Between the tray and cover of a robot's electronics housing, hose water must be kept out of a joint whose hard stops hold the two faces 2 mm apart. The cover's rim is 3 mm wide and 236 x 109 outside, with both front corners cut off by 37 and all corners rounded by 8; two locating spigots of 6 diameter cross the joint 71 either side of the middle and 8 behind the front edge, under posts of 11. Printed plastic faces can't be clamped hard, the cover comes off for service, and ten are needed a year.

Printed faces are slightly rough and the cover's screws are small, so the seal must be soft. I choose closed-cell foam 3 mm thick. In the 2 mm gap it is squeezed by a third, which fills the roughness at little force.

The ring follows the cover's outline and is 4 wide, 1 more than the rim, so it still covers the rim if it is laid 1 mm too far out.

At the two spigots the ring grows into pads of 13 with holes of 6.2. They seal round the screws there, and they also locate the gasket while the cover goes on.

One flat piece has no glued corner joints to leak. The laser cuts it from sheet without a cutting die, which ten a year wouldn't repay.

CAD program (CadQuery, mm):

```python
"""Housing gasket."""

import cadquery as cq

COVER_X, COVER_L, COVER_CORNER, SHELL = 118, 109, 37, 3
FOAM_T = 3


def both(points):
    """The points and their mirror images."""
    return [(s * x, y) for x, y in points for s in (1, -1)]


def symmetric(half):
    """An outline from its right half, listed from the bottom up."""
    return half + [(-x, y) for x, y in reversed(half)]


COVER_POSTS = both([(71, 8)])


def cover_plate(inset):
    """Plate with the plan of the housing's cover; y counts from its front face."""
    x, cut = COVER_X - inset, COVER_CORNER - 0.6 * inset
    return (
        cq.Workplane("XY")
        .polyline(symmetric([(x - cut, inset), (x, inset + cut), (x, COVER_L - inset)]))
        .close()
        .extrude(FOAM_T)
        .edges("|Z")
        .fillet(8 - inset)
    )


posts = cq.Workplane("XY").pushPoints(COVER_POSTS).circle(13 / 2).extrude(FOAM_T)
holes = cq.Workplane("XY").pushPoints(COVER_POSTS).circle(6.2 / 2).extrude(FOAM_T)

gasket = cover_plate(0).cut(cover_plate(SHELL + 1)).union(posts).cut(holes)

result = gasket
```
